Each rotor of a cargo drone turns on its own outrunner motor. This fixed part holds the stator and both bearings. Datum: the mount's face, z toward the propeller.

- The mount has a 46.9 mm spigot, 2 mm high, and M6 threads on a 42 mm radius at 25°, 155°, 205° and 335°.
- Bearings 25 × 47 × 12 mm start at z = 7 and 46.
- The stator has a 108 mm bore and lies from z = 26 to 58. Its windings reach down to z = 21.5 and out to 145 mm diameter.
- The turning ring round it has a 156 mm bore and begins at z = 18.
- Three 5 mm phase leads and a sensor lead come through the mount about 39 mm from the axis, at 180°.
- Thrust 785 N, torque up to 90 N·m.
- A fan above, in the bell that turns with the ring, draws cooling air through. The bell has an 11 mm hole for each M6 screw, at the same radius and angles. Half the motors hang upside down, in rain.
- 480 a year.

Bearings and stator must share one axis, so this is a turned part, in 6061-T6 for weight and heat flow. Bearing seats are 46.98 mm, a press fit of 0.02 mm. Aluminium outgrows the steel rings by 47 × 11.6 × 10⁻⁶ = 0.00055 mm per kelvin, so the grip is gone when the motor is about 37 K warmer; the outer rings are therefore also set in retaining compound. A 41 mm bore between them leaves a shoulder for each bearing, so thrust is carried both ways.

Four curved pockets, open at the top, let air through and leave spokes at least 8.4 mm thick. Their 8 mm floor takes the M6 screws, which a long key reaches from above. At peak torque each screw holds 90 / (4 × 0.042) = 536 N. A 24 × 15 mm slot in the floor passes the leads.

Twelve 8 mm holes in the neck feed the pockets with air and drain them. Above the neck a 140 mm shield covers all but the outer 2.5 mm of the windings from below and leaves 8 mm all round for air to enter inside the ring.

The stator sits on a 107.94 mm diameter, on a shoulder at z = 26, and is bonded.

CAD program (CadQuery, mm):

```python
"""Motor base."""

from math import cos, radians, sin
import cadquery as cq

CLEAR = {3: 3.4, 4: 4.5, 5: 5.5, 6: 6.6, 8: 9}
LEAD = 0.5  # lead-in chamfer
BASE_NECK_D, BASE_NECK, SHIELD_D, SHIELD_T, BASE_HEIGHT = 100, 18, 140, 2.5, 58  # cooling air enters round the shield
NECK_VENT, NECK_VENT_Z, NECK_VENTS = 8, 12.5, (-20, 0, 20)  # inlets and drains of each pocket
STATOR_ID = 108
STACK = 32
BEARING_D = 47
BEARING_W = 12
BEARING_Z = (7, 46)
BEARING_STOP = 41
SEAT_D = BEARING_D - 0.02
BASE_POCKET, BASE_POCKET_ARC, BASE_FLOOR, BASE_SCREW_R = (31, 48.5), 52, 8, 42
BASE_POCKETS, BASE_SCREW_ANGLES = (0, 90, 180, 270), (25, 155, 205, 335)  # the screws are reached through the bell, under the propeller


def polar(r, angle, about=(0, 0)):
    return about[0] + r * cos(radians(angle)), about[1] + r * sin(radians(angle))


BASE_SCREWS = [polar(BASE_SCREW_R, a) for a in BASE_SCREW_ANGLES]
STACK_Z = BASE_HEIGHT - STACK


def turned(profile):
    """A solid of revolution about z from (diameter, z) corners."""
    return cq.Workplane("XZ").polyline([(d / 2, z) for d, z in profile]).close().revolve(360, (0, 0, 0), (0, 1, 0))


SHIELD_TOP = BASE_NECK + SHIELD_T
BASE_LOWER = [(BASE_NECK_D - 2, 0), (BASE_NECK_D, 1), (BASE_NECK_D, BASE_NECK), (SHIELD_D, BASE_NECK), (SHIELD_D, SHIELD_TOP)]
BASE_UPPER = [(STATOR_ID + 6, SHIELD_TOP), (STATOR_ID + 6, STACK_Z), (STATOR_ID - 0.06, STACK_Z),
              (STATOR_ID - 0.06, BASE_HEIGHT - 1), (STATOR_ID - 2, BASE_HEIGHT)]
SEAT_UPPER = [(BEARING_D + 1, BASE_HEIGHT), (SEAT_D, BASE_HEIGHT - LEAD), (SEAT_D, BEARING_Z[1]), (BEARING_STOP, BEARING_Z[1])]
SEAT_LOWER = [(BEARING_STOP, BEARING_Z[0] + BEARING_W), (SEAT_D, BEARING_Z[0] + BEARING_W), (SEAT_D, LEAD), (BEARING_D + 1, 0)]
LEAD_WAY = (-39, 15, 24)  # middle, width and length of the slot for the phase leads
VENT_ANGLES = [pocket + vent for pocket in BASE_POCKETS for vent in NECK_VENTS]

inner, outer = BASE_POCKET
middle, end_r, half_arc = (inner + outer) / 2, (outer - inner) / 2, BASE_POCKET_ARC / 2

piece = turned(BASE_LOWER + BASE_UPPER + SEAT_UPPER + SEAT_LOWER)

# four air ways leave four spokes
air_way = (
    cq.Workplane("XY", origin=(0, 0, BASE_FLOOR))
    .moveTo(*polar(inner, -half_arc))
    .threePointArc((inner, 0), polar(inner, half_arc))
    .threePointArc(polar(end_r, half_arc + 90, polar(middle, half_arc)), polar(outer, half_arc))
    .threePointArc((outer, 0), polar(outer, -half_arc))
    .threePointArc(polar(end_r, -half_arc - 90, polar(middle, -half_arc)), polar(inner, -half_arc))
    .close()
    .extrude(BASE_HEIGHT)
)
for angle in BASE_POCKETS:
    piece = piece.cut(air_way.rotate((0, 0, 0), (0, 0, 1), angle))

neck_vent = cq.Workplane("YZ", origin=(BASE_NECK_D / 2, 0, NECK_VENT_Z)).circle(NECK_VENT / 2).extrude(-6)
for angle in VENT_ANGLES:
    piece = piece.cut(neck_vent.rotate((0, 0, 0), (0, 0, 1), angle))

lead_way = cq.Workplane("XY").center(LEAD_WAY[0], 0).slot2D(LEAD_WAY[2], LEAD_WAY[1], 90).extrude(BASE_FLOOR)
screw_holes = cq.Workplane("XY").pushPoints(BASE_SCREWS).circle(CLEAR[6] / 2).extrude(BASE_FLOOR)

result = piece.cut(lead_way).cut(screw_holes)
```
